A camera ball 84 mm across, with flats 28 mm either side of its centre, tilts between the two arms of a yoke at an aircraft's nose. Each arm needs a cover that also closes half of the space behind the ball, 300 covers a year. From the ball's centre, with x along the tilt axis and y rearward, an arm is 16 mm wide with its outer face at x 31.4 and a tapped M2 hole at y −21. Screw heads 2 mm high sit on it at y ±6, and wires run beside one arm out to x 37. The yoke rolls in front of a fixed collar whose face is at y 48. Expect 80 km/h wind, grit and knocks in handling.

The head rolls, so its outside must be round about the roll axis. The cover continues the ball's 42 mm radius as a slice of a dome beside the ball and half a drum behind it. It ends at y 47, 1 mm short of the collar, and 1 mm off the ball's flat.

Wind load is under 1 N, so a 1.7 mm wall is set by handling. It leaves a 40.3 mm radius inside for the wires and screw heads.

One M2 screw near the front holds it, through a 7 mm boss with the head sunk. A single screw would let it swing, so two ribs at y 30 to 38 straddle the arm with 0.15 mm each side.

The shape is symmetrical about the plane of the tilt and roll axes, so one part serves both arms. Sintered PA12 gives the double curve, boss and ribs without a tool, and survives knocks.

CAD program (FreeCAD, mm):

```python
"""Cheek. Covers one arm of the yoke, and half of the drum behind the ball."""

import FreeCAD as App
import Part
from FreeCAD import Vector
import math

SIDES = (1, -1)  # of the arm, along z
BALL_R = 42
COLLAR_Y = 90  # from the ball's foremost point; 48 from its centre
BALL_FLAT = 28
HEAD_GAP = 1
SHEET = 1.9
YOKE_X = 29.5
YOKE_W = 16
CHEEK_SCREW = -21


def block(x0, x1, y0, y1, z0, z1):
    corner = Vector(min(x0, x1), min(y0, y1), min(z0, z1))
    return Part.makeBox(abs(x1 - x0), abs(y1 - y0), abs(z1 - z0), corner)


def bore(d, x0, x1, place):
    """A cylinder along x, from x0 to x1 beyond the place."""
    return Part.makeCylinder(d / 2, x1 - x0, place + Vector(x0, 0, 0), Vector(1, 0, 0))


rear, inner = COLLAR_Y - BALL_R - HEAD_GAP, BALL_FLAT + HEAD_GAP


def bullet(r, end):
    nose, top = Vector(0, -r, 0), Vector(0, 0, r)
    middle = Vector(0, -r * math.sqrt(0.5), r * math.sqrt(0.5))
    arc = Part.Arc(nose, middle, top).toShape()
    lines = Part.makePolygon([top, Vector(0, end, r), Vector(0, end, 0), nose])
    profile = Part.Face(Part.Wire([arc] + lines.Edges))
    return profile.revolve(Vector(0, 0, 0), Vector(0, 1, 0), 360)


seat = Vector(YOKE_X + SHEET, CHEEK_SCREW, 0)

room = bullet(BALL_R - 1.7, rear + 1)
room = room.cut(bore(7, 0, 12, seat))
for side in SIDES:
    room = room.cut(block(YOKE_X, 45, 30, 38, side * (YOKE_W / 2 + 0.15), side * (YOKE_W / 2 + 1.6)))

cheek = bullet(BALL_R, rear)
cheek = cheek.cut(room)
cheek = cheek.cut(block(-50, 0.15, -50, 60, -50, 50))
panel = block(-inner, inner, -70, 22, -50, 50)
panel = panel.makeFillet(12, [e for e in panel.Edges if e.BoundBox.ZLength > 99])
cheek = cheek.cut(panel)
cheek = cheek.cut(bore(2.3, -1, 12, seat))
cheek = cheek.cut(bore(4.4, 1.2, 12, seat))

result = cheek.removeSplitter()
Part.show(result)
```
